Design the outer body of the blade for the two rotors that turn clockwise, seen from above. Two blades make a rotor of 1,219 mm diameter. Each must lift about 12 kg in hover at 2,300 rpm and 21 kg at the 3,050 rpm limit, without flutter.

Each blade swings on a 12 mm steel bush, 42 mm from the rotor's axis, in a 12 mm high space between washers. A stop post stands 16.3 mm inward of the pivot.

The body encloses a separate spar of PA6-GF30, which fills the middle third of the thickness from the root to radius 540 mm. The spar's 3 mm pips come to the surface at radii 165, 300 and 480 mm.

The pull at the pivot is about 5.8 kN. Sun, dust and chemicals. 1,600 a year.

For 1,600 twisted blades that must all be alike, I injection mould the body round the spar. It is PA6-GF30 like the spar, so the two shrink alike. With the middle third already filled, each skin at the 12 mm root is only 4 mm thick and won't void. The gate is at the root, which lays the fibres along the pull.

The eye is 32.4 mm across with a 12.2 mm hole. Together with the spar its net section, 20.2 x 12 = 242 mm², takes 5.8 kN at 24 MPa on average. It also just clears the stop post.

Seen from above, the blade is widest at radius 165 mm, 78 mm, and narrows to 27 mm at the tip. The pitch falls from 19° to 9.5°, since the tip moves faster. The thickness goes from about 9 mm there to 2.5 mm at the tip; the solid outer half gives stiffness in twist against flutter. Edges end in 1 mm lands, which the mould can fill.

CAD program (CadQuery, mm):

```python
"""Right blade."""

import math
import cadquery as cq

DRAFT = 1
ROTOR_R, PIVOT_R = 1219 / 2, 42
ROOT_R = 16
ROOT_T = 12
PIVOT_BUSH_D = 12
BLADE_NECK = 66
BLADE_ROWS = [  # radius, leading edge, trailing edge, thickness, pitch angle, fullness of the section
    (BLADE_NECK, ROOT_R, -ROOT_R, ROOT_T - 0.4, 0, 1), (88, 18, -18, 11, 5, 0.6), (110, 22, -28, 10.2, 13, 0.2), (135, 25, -46, 9.4, 18, 0),
    (165, 26, -52, 8.8, 19, 0), (205, 25, -47, 8.4, 18.5, 0), (250, 25, -42, 7.9, 17.5, 0), (300, 24, -38, 7.6, 15.5, 0),
    (360, 23, -33, 7.3, 13.5, 0), (420, 22, -29, 6.7, 12.5, 0), (480, 21, -24, 5.9, 11.5, 0), (540, 20, -20, 4.7, 10.5, 0),
    (585, 19, -17, 3.5, 9.5, 0), (ROTOR_R, 12, -15, 2.5, 9.5, 0)]
BLADE_EDGE_T = 1
SPAR_SHARE, SPAR_INSET, SPAR_AFT = 1 / 3, 2.5, (-13.5, -15.5, -18, -25, -27, -23, -19, -16, -12, -8, -3, 5)  # the spar's rear edge at each row
PIP_D, PIP_ROWS, PIP_INSET = 3, (4, 7, 10), 4  # flush pips hold the spar in the middle of the second mould
SIDES = (1, -1)


def tan(degrees):
    return math.tan(math.radians(degrees))


def both_sides(half):
    """A whole outline from the half of it that lies at +x."""
    return [*half, *((-x, y) for x, y in reversed(half))]


CHORD_STEPS = (0, 0.04, 0.12, 0.25, 0.42, 0.6, 0.8, 1)


def airfoil(row, aft=None):
    """The upper and the lower curve of a blade's section, from the leading edge aft, or of its spar if that ends at aft.
    It is thickest at a quarter of the chord, and both edges end in an upright land."""
    radius, lead, trail, thick, pitch, full = row
    front, rear, share = (lead, trail, 1) if aft is None else (lead - SPAR_INSET, aft, SPAR_SHARE)
    curves = []
    for side in SIDES:
        points = []
        for step in CHORD_STEPS:
            y = front + (rear - front) * step
            u = (lead - y) / (lead - trail)
            wing = 3.08 * math.sqrt(u) * (1 - u) ** 1.5
            body = BLADE_EDGE_T + (thick - BLADE_EDGE_T) * (full * (0.8 + 0.2 * min(1, 3 * math.sqrt(u * (1 - u)))) + (1 - full) * wing)
            camber = 0.035 * (lead - trail) * (1 - full) * 4 * u * (1 - u)
            points.append(cq.Vector(radius - PIVOT_R, y, (y - lead / 3) * tan(pitch) + camber + side * share * body / 2))
        curves.append(points)
    return curves


def blade_section(upper, lower):
    spline = lambda points: cq.Edge.makeSpline(points, parameters=[math.sqrt(u) for u in CHORD_STEPS])
    return cq.Wire.assembleEdges(
        [spline(upper), cq.Edge.makeLine(upper[-1], lower[-1]), spline(lower), cq.Edge.makeLine(lower[0], upper[0])])


BLADE_BORE = PIVOT_BUSH_D + 0.2
BLADE_CURVES = [airfoil(row) for row in BLADE_ROWS]
SPAR_CURVES = [airfoil(row, aft) for row, aft in zip(BLADE_ROWS, SPAR_AFT)]
PIPS = [(BLADE_ROWS[k][0] - PIVOT_R, y) for k in PIP_ROWS for y in (BLADE_ROWS[k][1] - SPAR_INSET - PIP_INSET, SPAR_AFT[k] + PIP_INSET)]


def blade_wing(spar=False):
    sections = [blade_section(*curves) for curves in (SPAR_CURVES if spar else BLADE_CURVES)]
    return cq.Workplane(obj=cq.Solid.makeLoft(sections))


def blade_root(spar=False):
    """The eye and the neck, with draft both ways from a land at the parting."""
    r, high = ROOT_R + 0.2 - SPAR_INSET * spar, ROOT_T / 2 * (SPAR_SHARE if spar else 1)
    flank = [(r - high * tan(DRAFT), -high), (r, -BLADE_EDGE_T), (r, BLADE_EDGE_T), (r - high * tan(DRAFT), high)]
    eye = cq.Workplane("XZ").polyline([(0, -high), *flank, (0, high)]).close().revolve(360, (0, 0, 0), (0, 1, 0))
    neck = cq.Workplane("YZ").polyline(both_sides(flank)).close().extrude(BLADE_NECK - PIVOT_R + 1)
    bore = cq.Workplane("XY").circle(BLADE_BORE / 2).extrude(ROOT_T, both=True)
    return eye.union(neck).cut(bore)


def pip_pins():
    return cq.Workplane("XY").pushPoints(PIPS).circle(PIP_D / 2).extrude(2 * ROOT_T, both=True)


def make_left_blade():
    """Its origin is the pivot. It turns counter-clockwise seen from above. With its spar it is solid throughout,
    and its outer half is thick enough in torsion not to flutter at the rotor's top speed."""
    return (
        blade_wing()
        .union(blade_root())
        .cut(pip_pins())
        .cut(blade_wing(spar=True))
        .cut(blade_root(spar=True))
    )


result = make_left_blade().mirror("XZ")
```
